This link carries a sprung drive wheel on an indoor robot. Two of them, one above the other, join a fixed block in front to the moving block that holds the wheel's axle.

Each end turns on a 9.96 mm pin, and the pins are 80 mm apart. Both blocks measure 40 mm over their bushes, need 0.7 mm of end play, and reach 12 mm from the pin's axis toward the middle of the link. Both also continue above and below the pin. At rest the lower link is level and the upper one rises 11 degrees to the rear; the front block ends 12 mm above the upper one's pin.

The lower link must stay under a line that runs 16 mm above its front pin and 31 mm above its rear pin, where the upper one begins. It swings 5.5 degrees up and 7 down.

Driving hard, the link takes 690 N in compression. The wheel's load of 230 N acts 55 mm to one side, so the pair is twisted too. Make one part for all positions, 12,000 a year. Floors are mopped daily.

Two cheeks joined by a back hold both pins at both ends, and one bent sheet gives all three. It is 3 mm S235, laser cut, bent and zinc plated against mop water.

The cheeks stand 40.7 mm apart inside: the 40 mm blocks plus their play. That width also gives the pins a long base against the twist.

The back is only 46 mm long, centred between the pins. It ends 17 mm from each, while the blocks reach 12 mm, so they pass with 5 mm to spare when the link is level, and about 3 mm at the end of its swing. The upper link stands at 16.5 degrees with the wheel fully up, which brings its back to 11 mm from the front pin; there it passes about 7 mm over the top of the block. Its outer face lies 18 mm above the pins. Where it begins, the limit under the upper link has already risen to 19 mm.

Round each pin the cheek is 20 mm high. Beside the holes the two cheeks keep 2 x 10 x 3 = 60 mm², so 690 N gives 12 MPa.

The twist asks more. 230 N x 55 mm is 12.7 N m, or 6.3 N m a link. Its cheeks, 43.7 mm apart between their middles, take that as 145 N up on one and down on the other, and over 80 mm this winds the back with 11.6 N m. That gives 3 x 11,600 / (46 x 3²) = 84 MPa in shear, where S235 yields at about 135 MPa.

Bending shifts holes, so the 10 mm pin holes are drilled and reamed in line afterwards.

The model, in CadQuery:

```python
"""Swing arm. A short channel with long cheeks: its back on z = 0, its two pins along y.
Drawn upside down: z points down in the robot, and the origin lies midway between the pins, 18 mm above them."""

import cadquery as cq

SHEET_T = 3
ARM_W = 38
ARM_L = 80
ARM_PIN_Z, ARM_EAR, ARM_WEB = 18, 10, 46  # the pins from the channel's back, the ears round them, and the back's length
BUSHED_W, END_PLAY = ARM_W + 2, 0.7  # a block over its bushes' flanges; its play between the bent cheeks
CLEVIS_GAP = BUSHED_W + END_PLAY
PIN_HOLE = 10

t, end, reach = SHEET_T, ARM_WEB / 2, ARM_L / 2 + ARM_EAR
width = CLEVIS_GAP + 2 * t
low, high = ARM_PIN_Z - ARM_EAR, ARM_PIN_Z + ARM_EAR

# the back and its bends, of outside radius 2 * t
channel = (
    cq.Workplane("XY")
    .box(ARM_WEB, width, high, centered=(True, True, False))
    .edges("|X and <Z")
    .fillet(2 * t)
)

# the cheeks, which start where the bends end
cheeks = (
    cq.Workplane("XZ")
    .polyline([(-end, 2 * t), (-reach, low), (-reach, high), (reach, high), (reach, low), (end, 2 * t)])
    .close()
    .extrude(width / 2, both=True)
    .edges("|Y and (<X or >X)")
    .fillet(ARM_EAR - 1)
)

# the room between the cheeks, with the bends' inside radius t
gap = (
    cq.Workplane("XY", origin=(0, 0, t))
    .box(2 * reach + 10, CLEVIS_GAP, high, centered=(True, True, False))
    .edges("|X and <Z")
    .fillet(t)
)

pins = (
    cq.Workplane("XZ")
    .pushPoints([(-ARM_L / 2, ARM_PIN_Z), (ARM_L / 2, ARM_PIN_Z)])
    .circle(PIN_HOLE / 2)
    .extrude(width, both=True)
)

result = channel.union(cheeks).cut(gap).cut(pins)
```
